- Holds an edge sensor and a small air regulator at the end of a gantry's suction bar. One a machine, twelve a year.
- Datum: the bar's centre line (y = 0) and the inner face of an upright post (x = 0).
- The post's top is 30 mm thick (x = 0 to 30) and 120 mm wide, with M6 threads at x = 15, y = ±51. Screws reach 10 mm into it.
- The sensor looks straight down past the bar's end bracket, whose edge is at y = 60. Its beam, 16 mm wide, must clear that edge by at least 10 mm. Body 50 mm along y, 0.12 kg.
- The regulator, 46 mm along y and 0.13 kg, belongs near the centre line.
- Both sit on the inner side and have two M5 threads in their backs, 34 mm apart along y.
- The bar starts and stops briskly.

Two light devices have to hang beside a post, one of them out past the bar. A straight piece of 30 x 20 mm bar does this: sawn to 170 mm from 6061-T6 and drilled from two sides, with no bend or weld.

It lies on the post's top and is as wide as the post is thick, 30 mm. Two M6 screws hold it from above through the 20 mm height.

It starts level with the post at y = -60 and runs to y = 110. That puts the sensor's middle at y = 82, so its beam begins at 74 mm, 14 mm outside the bracket's edge. Only 50 mm overhang the post, and with 0.12 kg on them the arm hardly bends.

The regulator sits at y = -5. Both devices are held by M5 screws that pass right through the 30 mm from the outer side. These holes lie at half the height and miss the M6 holes by 14 mm or more between centres.

The model, in build123d:

```python
"""Side arm. Holds the edge sensor out beside the bar, and the pusher's regulator."""

from build123d import *

CLEAR = {4: 4.5, 5: 5.5, 6: 6.6, 8: 9, 10: 11, 12: 13.5, 14: 16, 16: 17.5, 20: 24}
BAR_W = 120
POST_T = 30
SIDE_ARM_L = 170
SIDE_ARM_H = 20
ARM_SENSOR_Y = 82
REGULATOR_Y = -5
UP = (0, 0, 1)
FRONT = (0, -1, 0)
BACK = (0, 1, 0)
LEFT = (-1, 0, 0)
RIGHT = (1, 0, 0)
HANGING = (Align.CENTER, Align.CENTER, Align.MAX)


def pm(a, mid=0):
    return (mid - a, mid + a)


def frame(origin, z, x=None):
    """A place with its own z and x directions."""
    return Location(Plane(origin, x_dir=x or (BACK if z[0] else RIGHT), z_dir=z))


def grid(xs, ys, zs, way=UP, x=None):
    """Places at every x, y and z given; each looks along way."""
    xs, ys, zs = [v if isinstance(v, (tuple, list)) else [v] for v in (xs, ys, zs)]
    return [frame((a, b, c), way, x) for a in xs for b in ys for c in zs]


def on(parents, places):
    """Each of places, on each of parents."""
    return [a * b for a in (parents if isinstance(parents, list) else [parents]) for b in (places if isinstance(places, list) else [places])]


def lift(places, by):
    return on(places, Pos(0, 0, by))


POST_TAPS = grid(POST_T / 2, pm(51), 0)
ARM_SEATS = grid(0, (REGULATOR_Y, ARM_SENSOR_Y), SIDE_ARM_H / 2, LEFT, FRONT)
EYE_HOLES = grid(pm(17), 0, 0)


def drill(places, d, depth):
    with Locations(places):
        Cylinder(d / 2, depth, align=HANGING, mode=Mode.SUBTRACT)


def pierce(places, d, t):
    """Holes through a plate that stands t high on places."""
    drill(lift(places, t), d, t)


def slab(xs, ys, zs, mode=Mode.ADD):
    with Locations((xs[0], ys[0], zs[0])):
        Box(xs[1] - xs[0], ys[1] - ys[0], zs[1] - zs[0], align=Align.MIN, mode=mode)


with BuildPart() as p:
    slab((0, POST_T), (-BAR_W / 2, SIDE_ARM_L - BAR_W / 2), (0, SIDE_ARM_H))
    pierce(POST_TAPS, CLEAR[6], SIDE_ARM_H)
    drill(on(ARM_SEATS, EYE_HOLES), CLEAR[5], POST_T)

result = p.part
```
